- Closes the top of a 1.2 m unmanned survey boat, and roofs its aerials.
- Datum (mm): x from the stern edge, y to port, z from the keel line; deck surface at z 180, 350 wide at most.
- Below: a 6 thick screw frame, its outer edge 8 inside the deck's edge.
- Satellite receiver: 128 across, 48 high, standing at x 238, z 176. It must see the sky through the deck.
- Prism seat: 22 across, at x 317, above the receiver's top. Whip: M12, at x 846, raised clear of the deck.
- Two batteries, together 180 × 172, pass up through it, centred at x 632.
- Hatch fixings: six holes of 12 mm, at (624 ±137, 0) and (624 ±75, ±120).
- Handles: M4 at x 14 and 968, y ±88; 160 N lift on either handle.
- Switch and sockets at x 410: one M12 at y −90, two M16 at y ±36.
- Hull's membrane vent: M12, square to the port wall of the receiver's housing, at x 330, z 215.
- Rain, spray, sun. Yearly need: 40.

One skin has to shed water, pass radio waves and rise over the receiver and under the whip's foot. ASA sheet, 4 mm thick and vacuum-formed over a plug, does all three without a joint.

The aft housing is a hipped wedge, 66 mm high. Its inner roof lies at z = 242, which is 18 mm over the receiver, and the prism seat goes through it. A second block, 50 mm high, lifts the whip. Both have sloping walls and 8 mm edge radii, so they leave the plug.

The battery opening is 210 × 180 mm, 4 mm clear of the packs on each side. A coaming 11 mm high stands round it and keeps deck water out. The deck's edge turns down 16 mm with 3° of draft and covers the joint; 4 mm holes drain the space behind it.

The handles' screws pass through deck and frame together, so the thin sheet doesn't take the lift alone.

CAD program (FreeCAD, mm):

```python
"""Deck."""

import math
import FreeCAD as App
import Part
from FreeCAD import Vector

SIDES = (1, -1)  # port, starboard
CLEAR = {3: 3.4, 4: 4.5, 6: 6.6, 8: 8.4, 12: 12.2, 16: 16.25}  # clearance holes by thread
DECK_Z, EDGE_H, EDGE_R, DRAFT = 180, 16, 7, 3
DECK_T = 4
HALF_BEAM, STERN_HALF, STERN_ANGLE, BOW_ANGLE, SHOULDER_X = 175, 132, 7, 25, 841
STERN_R, QUARTER_R, SHOULDER_R, NOSE_R = 16, 2500, 600, 20
UNDER_DECK = DECK_Z - DECK_T
WEDGE = ((100, 379, 62, 92), (228, 367, 62), 66)
BLOCK = ((798, 925, 90, 78), (818, 862, 52), 50)
CREASE_R = 8
WEEP_XS, WEEP_D, WEEP_Z = (326, 654, 968), 4, 168
FRAME_T = 6
FRAME_Z = UNDER_DECK - FRAME_T
SCREW_IN = 14
HATCH_X = 624
HATCH_TOP = 198
HATCH_DRAFT = 5
KNOB_SPOTS = [(-137, 0), (137, 0), (-75, -120), (75, -120), (-75, 120), (75, 120)]
COAMING_L, COAMING_W, COAMING_TOP, COAMING_R, OPENING_IN = 228, 198, 191, 18, 9
SOCKET_D = 12
HANDLE_XS = (SCREW_IN, 968)
HANDLE_SPAN = 176
PRISM_X = 317
PRISM_D = 22
WHIP_X = 846
PANEL_X = 410
SWITCH_Y = -90
CHARGE_YS = (36, -36)
VENT_X, VENT_Z = 330, 215  # the hull breathes through a membrane in the wedge's port side


def cosd(angle):
    return math.cos(math.radians(angle))


def tand(angle):
    return math.tan(math.radians(angle))


def rounded(turns, z):
    """A closed wire at height z through corners (x, y, radius)."""
    corners = [Vector(x, y, z) for x, y, _ in turns]
    arcs = []
    for k, (_, _, r) in enumerate(turns):
        corner = corners[k]
        back = (corners[k - 1] - corner).normalize()
        ahead = (corners[(k + 1) % len(corners)] - corner).normalize()
        half = back.getAngle(ahead) / 2
        reach = r / math.tan(half)
        middle = corner + (back + ahead).normalize() * (r / math.sin(half) - r)
        arcs.append(Part.Arc(corner + back * reach, middle, corner + ahead * reach))
    edges = []
    for k, arc in enumerate(arcs):
        edges.append(Part.LineSegment(arcs[k - 1].EndPoint, arc.StartPoint).toShape())
        edges.append(arc.toShape())
    return Part.Wire(edges)


def pad(length, width, radius, at=(0, 0, 0)):
    x, y, z = at
    signs = ((-1, -1), (1, -1), (1, 1), (-1, 1))
    return rounded([(x + i * length / 2, y + j * width / 2, radius) for i, j in signs], z)


def plan(inset, z):
    """The deck's outline at height z, so far inside its edge."""
    half = HALF_BEAM - inset
    stern = STERN_HALF + inset * tand(STERN_ANGLE) - inset / cosd(STERN_ANGLE)
    quarter = inset + (half - stern) / tand(STERN_ANGLE)
    shoulder = SHOULDER_X - inset * tand(BOW_ANGLE / 2)
    port = [(inset, stern, STERN_R), (quarter, half, QUARTER_R), (shoulder, half, SHOULDER_R), (shoulder + half / tand(BOW_ANGLE), 0, NOSE_R)]
    turns = [(x, -y, r) for x, y, r in port] + port[-2::-1]
    return rounded([(x, y, max(r - inset, 3)) for x, y, r in turns], z)


def round_top(body, radius):
    """The body with a fillet around its top face."""
    top = max(body.Faces, key=lambda face: face.CenterOfMass.z)
    return body.makeFillet(radius, top.Edges)


def beyond(point, normal):
    """A large block on the outer side of a plane."""
    size = 2000
    block = Part.makeBox(size, size, size, Vector(-size / 2, -size / 2, 0))
    block.Placement = App.Placement(point, App.Rotation(Vector(0, 0, 1), normal))
    return block


def housing_walls(sizes):
    """The outer faces of a hipped housing, each as point and normal: aft, starboard, fore, port."""
    (x0, x1, w0, w1), (x2, x3, w2), high = sizes
    w3 = w2 + (x3 - x2) * (w1 - w0) / (x1 - x0)
    base = [Vector(x, y, DECK_Z) for x, y in ((x0, -w0), (x1, -w1), (x1, w1), (x0, w0))]
    top = [Vector(x, y, DECK_Z + high) for x, y in ((x2, -w2), (x3, -w3), (x3, w3), (x2, w2))]
    return [(base[k - 1], (base[k] - base[k - 1]).cross(top[k] - base[k]).normalize()) for k in range(4)]


def housing(sizes, inset):
    """A hipped housing on the deck, so far inside its outer skin."""
    (x0, x1, _, _), _, high = sizes
    length = 2 * (x1 - x0)
    body = Part.makeBox(length, 2 * HALF_BEAM, high + 2 * DECK_T - inset,
                        Vector((x0 + x1) / 2 - length / 2, -HALF_BEAM, DECK_Z - 2 * DECK_T))
    for point, normal in housing_walls(sizes):
        body = body.cut(beyond(point - normal * inset, normal))
    body = body.makeFillet(CREASE_R - inset, [edge for edge in body.Edges if edge.CenterOfMass.z > DECK_Z])
    return body.cut(beyond(Vector(0, 0, DECK_Z - inset - 1), Vector(0, 0, -1)))


def pan(length, width, radius, low, top, inset):
    """The raised part of the hatch or of its coaming, with draft and a round edge."""
    wires = []
    for z in (low, top - inset):
        shrink = inset + (z - DECK_Z) * tand(HATCH_DRAFT)
        wires.append(pad(length - 2 * shrink, width - 2 * shrink, radius - shrink, (HATCH_X, 0, z)))
    return round_top(Part.makeLoft(wires, True, True), EDGE_R - inset)


def deck_body(inset, low):
    """The deck as a solid down to `low`: 0 is its outside, DECK_T the room under it."""
    wires = [plan(inset + (z - DECK_Z + EDGE_H) * tand(DRAFT), z) for z in (low, DECK_Z - inset)]
    body = round_top(Part.makeLoft(wires, True, True), EDGE_R - inset)
    raised = [housing(WEDGE, inset), housing(BLOCK, inset), pan(COAMING_L, COAMING_W, COAMING_R, DECK_Z - inset - 1, COAMING_TOP, inset)]
    return body.multiFuse(raised).removeSplitter()


def weep_holes():
    """Where the holes that drain the deck edge lie, each with the way out."""
    line = plan((WEEP_Z - DECK_Z + EDGE_H) * tand(DRAFT), WEEP_Z)
    face = Part.Face(line)
    holes = []
    for x in WEEP_XS:
        chord = Part.makeLine(Vector(x, -2 * HALF_BEAM, WEEP_Z), Vector(x, 2 * HALF_BEAM, WEEP_Z)).common(face)
        for vertex in chord.Vertexes:
            p = vertex.Point
            edge = min(line.Edges, key=lambda e: e.distToShape(vertex)[0])
            way = edge.tangentAt(edge.Curve.parameter(p)).cross(Vector(0, 0, 1))
            holes.append((p, way * math.copysign(1, way.y * p.y)))
    return holes


def vent_hole():
    """Where the vent lies on the wedge's port side, with the way out."""
    point, normal = housing_walls(WEDGE)[3]
    at = Vector(VENT_X, 0, VENT_Z)
    return at + Vector(0, (point - at).dot(normal) / normal.y, 0), normal


def bore(diameter, point, way):
    """A drill through the skin, centred on a point of it."""
    return Part.makeCylinder(diameter / 2, 3 * DECK_T, point - way * (1.5 * DECK_T), way)


KNOBS = [(HATCH_X + x, y) for x, y in KNOB_SPOTS]
POSTS = [(x, side * HANDLE_SPAN / 2) for x in HANDLE_XS for side in SIDES]
VENT = vent_hole()
PANEL_HOLES = [(SWITCH_Y, CLEAR[12]), *[(y, CLEAR[16]) for y in CHARGE_YS]]
DECK_HOLES = [*[(x, y, SOCKET_D) for x, y in KNOBS], *[(x, y, CLEAR[4]) for x, y in POSTS], *[(PANEL_X, y, d) for y, d in PANEL_HOLES],
              (PRISM_X, 0, PRISM_D), (WHIP_X, 0, CLEAR[12])]


def hatch_opening():
    return Part.Face(pad(COAMING_L - 2 * OPENING_IN, COAMING_W - 2 * OPENING_IN, COAMING_R - OPENING_IN, (HATCH_X, 0, DECK_Z)))


deck = deck_body(0, DECK_Z - EDGE_H)
deck = deck.cut(deck_body(DECK_T, DECK_Z - EDGE_H - 1))
deck = deck.cut(hatch_opening().extrude(Vector(0, 0, HATCH_TOP - DECK_Z)))
for x, y, d in DECK_HOLES:
    deck = deck.cut(Part.makeCylinder(d / 2, 2 * WEDGE[2], Vector(x, y, FRAME_Z)))
for spot, way in weep_holes():
    deck = deck.cut(bore(WEEP_D, spot, way))
deck = deck.cut(bore(CLEAR[12], *VENT))

result = deck.removeSplitter()
Part.show(result)
```
